- Closes the rear of the barrel that holds a robot's tool drive. It is in full view.
- Datum: the barrel's rear edge and its axis.
- Barrel: 62 mm outside, with a 57.6 mm rebate 4 mm deep.
- Three posts on the drive, on a 38.5 mm circle, end 3.9 mm inside the barrel's edge, each with an M2 thread 4 mm deep.
- It must not press on the barrel's edge, or the posts would be pulled.
- Service: taken off to reach the drive's circuit board.
- Only knocks load it; dust and the odd splash reach it.
- Volume: 300 a year.

For 300 round pieces a year, turning from 6061-T6 bar needs no tool and gives a clean visible face. The inside is turned first, then the face that shows.

The posts set the cap's place. A raised ring, from 28 to 49.6 mm across, stands on them. The flange then lies 0.3 mm off the barrel's edge, so tightening the screws loads the posts only in line.

A spigot of 57.56 mm and 2.5 mm long centres the cap in the rebate with 0.04 mm of play, and covers the seam from inside. The flange is 62 mm across, level with the barrel, and 2.7 mm thick, with a 1.8 mm chamfer at the rim.

Three countersunk M2 x 10 screws pass 6.9 mm of metal, so about 3 mm of thread engages and no screw reaches the bottom.

The model, in OpenSCAD:

```openscad
// Barrel cap. z runs rearward along the barrel's axis from the output face of the tool drive, J6; the barrel's rear edge lies at z = 116. J5 is the joint before J6.

$fn = 96;
eps = 0.01;

TOOL_SEAT = 72;  // J5 to the output face of J6
BARREL_D = 62;
BARREL_BACK = 44;
BARREL_CAP = 3;
BOARD = 1.6;
SLIP = 0.04;
CLEAR = 2.4;  // for the posts' thread
SUNK_HEAD = 2.24;  // ISO 10642, times the thread

z_board = 86.5;  // of the small drive
post_thread = 2;
post_circle = 38.5;

BARREL_END = TOOL_SEAT + BARREL_BACK;  // from the output face of J6
BARREL_POST = 24;
BARREL_REBATE = 57.6;

front = z_board + BOARD + BARREL_POST;
seat = BARREL_END + 0.3;
back = BARREL_END + BARREL_CAP;
spigot = BARREL_REBATE - SLIP;
spigot_chamfer = 0.4;
back_chamfer = 1.8;

// A countersunk hole, down from z = 0
module sunk(thread, d, depth) {
    countersink = round((SUNK_HEAD * thread + 0.1) * 10) / 10;
    rotate_extrude()
        polygon([
            [0, 0.5],
            [countersink / 2, 0.5],
            [countersink / 2, 0],
            [d / 2, (d - countersink) / 2],
            [d / 2, -depth - eps],
            [0, -depth - eps]
        ]);
}

module barrel_cap_holes() {
    for (k = [0:2])
        rotate([0, 0, 60 + k * 120])
            translate([post_circle / 2, 0, back])
                sunk(post_thread, CLEAR, back - front);
}

// Half the section
module barrel_cap_outline() {
    polygon([
        [0, seat],
        [14, seat],
        [14, front],
        [spigot / 2 - 4, front],
        [spigot / 2 - 4, seat - 2.5],
        [spigot / 2 - spigot_chamfer, seat - 2.5],
        [spigot / 2, seat - 2.5 + spigot_chamfer],
        [spigot / 2, seat],
        [BARREL_D / 2, seat],
        [BARREL_D / 2, back - back_chamfer],
        [BARREL_D / 2 - back_chamfer, back],
        [0, back]
    ]);
}

difference() {
    rotate_extrude() barrel_cap_outline();
    barrel_cap_holes();
}
```
